Rain must stay out of the electronics bay of an outdoor robot. This part seals the lid of the bay to the deck. The datum is the opening's rear edge, on its centreline; x runs forward.

- Opening in the deck: x 0 to 485, y ±150, corners R12.
- Lid: 4 mm aluminium plate, overlapping the opening by 22 mm all round.
- M6 screws pass through at x -5, 25, 200, 375, 410 and 475, y ±162, and at x -12 and 497, y ±60. Their threads run through the deck into the bay, and are sealed with thread lock.
- The lid is screwed down to a gap of 1.3 mm.
- The lid must not bow between screws, which are up to 175 mm apart.
- -20 to +60 C; 40 a year.

The thin lid decides the material. Between screws 175 mm apart, a 4 mm plate would bow over solid rubber and leak in the middle of the span. Closed-cell EPDM foam yields under a small pressure and still takes up no water.

I use 2 mm sheet. In the 1.3 mm gap it is squeezed by 0.7 mm, about a third, enough to follow an uneven painted deck. Because foam is so soft, screw torque says nothing about the squeeze, so the fitter turns the screws down to the gap.

The ring is 22 mm wide, as wide as the lid's overlap, and in one piece, so there are no joints to leak at the corners. Its sixteen holes are 6.6 mm and leave about 9 mm of foam on the inner side of the long edges. A laser cuts it straight from the sheet; a cutting die would not pay for 40 pieces.

CAD program (build123d, mm):

```python
"""Hatch gasket, drawn at its free thickness.

The opening's rear edge is at x = -715, and the deck's top at z = 391.
"""

import math
from build123d import *

DECK_Z = 391
THREAD = {3: (0.5, 3.4, 5.5, 2.5), 4: (0.7, 4.5, 7, 3), 5: (0.8, 5.5, 8.5, 4), 6: (1, 6.6, 10, 5),
          8: (1.25, 9, 13, 6), 10: (1.5, 11, 16, 8), 12: (1.75, 13.5, 18, 10)}
COUNTERBORE = {3: 6.5, 4: 8, 5: 10, 6: 11, 8: 15, 10: 18}
ADD, CUT = Mode.ADD, Mode.SUBTRACT


def polar(r, degrees, centre=(0, 0)):
    return centre[0] + r * math.cos(math.radians(degrees)), centre[1] + r * math.sin(math.radians(degrees))


def grid(us, vs):
    return [(u, v) for u in us for v in vs]


def tangent(a, b):
    """The straight run from circle a to circle b, (u, v, r) each: its ends, and the angle of its outward normal."""
    normal = math.degrees(math.atan2(b[1] - a[1], b[0] - a[0]) - math.acos((a[2] - b[2]) / math.dist(a[:2], b[:2])))
    return polar(a[2], normal, a), polar(b[2], normal, b), normal


def edges_round(circles, closed=True):
    """Lines and arcs that run anticlockwise round circles; a negative radius is a hollow, 0 a sharp corner."""
    runs = [tangent(a, b) for a, b in zip(circles, circles[1:] + circles[:closed])]
    edges = []
    for k, (start, end, normal) in enumerate(runs):
        circle = circles[k]
        turn = (normal - runs[k - 1][2]) % 360 - 360 * (circle[2] < 0)
        if circle[2] and (k or closed) and 0.01 < abs(turn) < 359.99:
            edges.append(Edge.make_three_point_arc(runs[k - 1][1], polar(circle[2], normal - turn / 2, circle), start))
        if math.dist(start, end) > 1e-4:
            edges.append(Edge.make_line(start, end))
    return edges


def around(*circles):
    return Face(Wire(edges_round(list(circles))))


def corner_circles(points):
    """The circles that round the corners (u, v, r) of an anticlockwise polygon."""
    circles = []
    for before, p, after in zip(points[-1:] + points, points, points[1:] + points[:1]):
        if len(p) == 2:
            circles.append((*p, 0))
            continue
        a, b = ((Vector(*q[:2]) - Vector(*p[:2])).normalized() for q in (before, after))
        centre = Vector(*p[:2]) + (a + b) * (p[2] / abs(a.cross(b).Z))
        circles.append((centre.X, centre.Y, math.copysign(p[2], b.cross(a).Z)))
    return circles


def outline(*points):
    return around(*corner_circles(list(points)))


def rect(u0, u1, v0, v1, r=0):
    return outline(*[(*p, r) if r else p for p in ((u0, v0), (u1, v0), (u1, v1), (u0, v1))])


def prism(axis, face, low, high, mode=ADD):
    """Extrudes an outline along x (drawn in y, z), y (drawn in x, z) or z (drawn in x, y)."""
    plane = {"x": Plane.YZ.offset(low), "y": Plane.XZ.offset(-high), "z": Plane.XY.offset(low)}[axis]
    extrude(plane * face, high - low, dir=plane.z_dir, mode=mode)


def pegs(places, d, low, high, mode=ADD):
    """A cylinder at each place, along its z."""
    add([at * Solid.make_cylinder(d / 2, high - low, Plane.XY.offset(low)) for at in places], mode=mode)


def drill(places, d, depth, under=0):
    pegs(places, d, -under - depth, -under, CUT)


def clear(places, m, depth, sunk=0, under=0):
    """Clearance holes below the screws' heads, with counterbores above them."""
    drill(places, THREAD[m][1], depth, under)
    if sunk:
        pegs(places, COUNTERBORE[m], 0, sunk, CUT)


def on(face, level, points):
    """Places on a plane such as "+z" or "-y", each with its z pointing out of that plane."""
    axis = "xyz".index(face[1])
    normal = [(1 if face[0] == "+" else -1) * (k == axis) for k in range(3)]
    x_dir = (0, 1, 0) if axis == 0 else (1, 0, 0)
    return [Plane((*p[:axis], level, *p[axis:]), x_dir, normal).location for p in points]


FOAM_T, FOAM_GAP = 2, 1.3
HATCH, HATCH_T = (-715, -230, -150, 150), 4
HATCH_TOP = DECK_Z + FOAM_GAP + HATCH_T
HATCH_SCREWS = on("+z", HATCH_TOP, grid((-720, -305, -240), (-162, 162)) + grid((-727, -218), (-60, 60)) + [(-515, -162)])
WINDER_BASE_T = 5  # a fibre winder stands on the lid, and five of the screws hold both
WINDER_SCREWS = on("+z", HATCH_TOP + WINDER_BASE_T, grid((-690, -340), (-162, 162)) + [(-515, 162)])
HATCH_EDGE = rect(HATCH[0] - 22, HATCH[1] + 22, HATCH[2] - 22, HATCH[3] + 22, 12)
edge = HATCH_EDGE
opening = rect(*HATCH, 12)
face = DECK_Z
screws = HATCH_SCREWS + WINDER_SCREWS
t = FOAM_T
gap = FOAM_GAP

low = face - (t - gap) / 2
with BuildPart() as p:
    prism("z", edge, low, low + t)
    prism("z", opening, low, low + t, CUT)
    clear(screws, 6, 12)

result = p.part
```
